A power module plugs onto a backplane card. This part guides the card and holds the module's contacts. Datum: x forward from the module's rear face, y from its centreline, z from the cards' common mid-plane.

- Backplane card: 1.6 thick, up to 68 wide, enters from the rear and must stop at x = 9.5.
- Module's board: 1.6 thick, y = ±34.5, rear edge at x = 11.
- Ten power leaves, 0.4 thick and 9 wide, above and below the boards at y = 0, ±14.5 and ±29. Their backs lie 2.1 off the board's faces. Barbs 10.5 wide must stop at x = 12.85 (11.85 at y = 0). Tips reach x = 1.6.
- Two signal leaves at y = -7.25, 1.2 wide, barbs 2.3, stopping at x = 12.85.
- Shelf floor at z = -6.2; module walls 4 thick, above z = 4.3 at -y and above z = 5.8 at +y, where the line contact is; case 72 wide.
- A 1 mm rear grille (x = 0 to 1) ends at z = 4.5 and should help to hold the part.
- 250 V, soldering heat, flame-retardant. 100,000 a year.

Soldering heat, mains voltage and pressed-in metal point to glass-filled PBT, V0 grade, injection moulded. All contact cells open forward and the card's mouth opens rearward, so the two halves of the tool form everything without side cores.

The mouth is 4 mm high at the face and narrows to 2.1 mm within 1.5 mm, so a card that arrives off-centre finds its way. It ends 1.9 mm high at x = 9.5. A 1.5 mm web there stops the card on one side and the module's board on the other.

Power cells are 9.4 mm wide and 2.1 mm high at their open end. Under each roof a groove 10.44 mm wide takes the barbs with 0.06 mm of bite and ends where they must stop. The cell's roof backs the leaf's root when the card lifts its fingers.

A ridge 62 mm wide stands 1 mm up in front of the grille's foot, with 0.2 mm of play, so the housing cannot be drawn out rearward. Five skids 6 mm wide reach down to the shelf floor.

CAD program (CadQuery, mm):

```python
"""Socket housing. x and y are the brief's; z = 0 lies 7.2 below the cards' common mid-plane."""

import cadquery as cq

HALF = 36
PLATE_Z = 1
BOARD_Z, BOARD_T = 6.4, 1.6
DECK = BOARD_Z + BOARD_T
PLAY = 0.1
STEP_Z = 11.5
GRILLE_FOOT = 11.7
WALL_T = 4
INSIDE = HALF - WALL_T
BOARD_X = 11
BOARD_HALF = 34.5
SOCKET_L, SOCKET_Z, CARD_SLOT, CARD_STOP, MOUTH = 15, 2, 1.9, 9.5, (4, 1.5)
POLES = [14.5 * i for i in (2, 1, 0, -1, -2)]  # line, neutral, earth, minus, plus
GAPS = [(a + b) / 2 for a, b in zip(POLES, POLES[1:])]
SIGNAL_Y = GAPS[2]  # CAN high over the card, CAN low under it
CELL_X, CELL_H, CELL_PLAY = 1.2, 2.1, 0.4
POWER_W = 9
SIGNAL_W = 1.2
LEAF_T = 0.4
LEAF_X = 20
LEAF_LEAD = 1
BARB_AT, POWER_BARBS, SIGNAL_BARBS, BARB_BITE = (5.85, 7.15), 10.5, 2.3, 0.06  # from the tail's end, and across; they are pressed into grooves under the roof
DRAFT = 1


def rect(sketch, x0, x1, y0, y1):
    """A rectangle on the workplane, given by its sides."""
    return sketch.moveTo((x0 + x1) / 2, (y0 + y1) / 2).rect(abs(x1 - x0), abs(y1 - y0))


def tail_x(y):
    """Where the tails of the contacts at this y end."""
    return LEAF_X - LEAF_LEAD * (y == 0)


def socket_cells():
    """The rooms for contacts and board, which open toward the front; each contact's barbs have grooves that end in a stop."""
    centre = BOARD_Z + BOARD_T / 2
    inner, roof = BOARD_T / 2, BOARD_T / 2 + CELL_H

    rooms = cq.Workplane("YZ", origin=(SOCKET_L, 0, 0))
    for y, w in [(y, POWER_W + CELL_PLAY) for y in POLES] + [(y, SIGNAL_W + CELL_PLAY) for y in GAPS]:
        for s in (-1, 1):
            rooms = rect(rooms, y - w / 2, y + w / 2, centre + s * inner, centre + s * roof)
    cells = rooms.extrude(-(SOCKET_L - CELL_X), taper=DRAFT / 2)

    for y, w in [(y, POWER_BARBS - BARB_BITE) for y in POLES] + [(SIGNAL_Y, SIGNAL_BARBS - BARB_BITE)]:
        for s in (-1, 1):
            groove = rect(
                cq.Workplane("YZ", origin=(SOCKET_L, 0, 0)),
                y - w / 2, y + w / 2, centre + s * (roof - LEAF_T - 0.05), centre + s * roof,
            )
            cells = cells.union(groove.extrude(-(SOCKET_L - tail_x(y) + BARB_AT[1])))

    board = rect(
        cq.Workplane("YZ", origin=(SOCKET_L, 0, 0)),
        -BOARD_HALF - 0.2, BOARD_HALF + 0.2, BOARD_Z - 0.15, DECK + 0.15,
    )
    return cells.union(board.extrude(-(SOCKET_L - BOARD_X), taper=DRAFT / 2))


def socket_mouth():
    """The funnel and slot for the backplane, and the notches in both lips, which open toward the rear."""
    centre, (funnel, lead) = BOARD_Z + BOARD_T / 2, MOUTH
    half = [(0, funnel / 2), (lead, CARD_SLOT / 2 + PLAY), (CARD_STOP, CARD_SLOT / 2)]
    points = [(x, centre + z) for x, z in half] + [(x, centre - z) for x, z in half[::-1]]
    mouth = cq.Workplane("XZ").polyline(points).close().extrude(BOARD_HALF + 0.2, both=True)

    notches = cq.Workplane("YZ")
    for y in POLES:
        notches = rect(notches, y - 3.8, y + 3.8, STEP_Z - 0.8, STEP_Z)
        notches = rect(notches, y - 1.1, y + 1.1, SOCKET_Z + 0.9, BOARD_Z - CELL_H + 0.2)
    return mouth.union(notches.extrude(CELL_X))


def block(length, taper=None):
    """The housing's full section with its skids, from the plane at CELL_X."""
    body = rect(cq.Workplane("YZ", origin=(CELL_X, 0, 0)), -HALF, HALF, SOCKET_Z, STEP_Z)
    skids = cq.Workplane("YZ", origin=(CELL_X, 0, 0))
    for y in POLES:
        skids = rect(skids, y - 3, y + 3, PLATE_Z, SOCKET_Z + 1)  # skids, down to the shelf floor
    return body.extrude(length, taper=taper).union(skids.extrude(length, taper=taper))


# the ridge that the grille's foot holds
ridge = rect(
    cq.Workplane("YZ", origin=(CELL_X, 0, 0)),
    1 - INSIDE, INSIDE - 1, STEP_Z - 0.5, GRILLE_FOOT + 1,
).extrude(1.5)

result = (
    block(SOCKET_L - CELL_X, taper=DRAFT / 2)
    .union(block(-CELL_X))
    .union(ridge)
    .cut(socket_cells())
    .cut(socket_mouth())
)
```
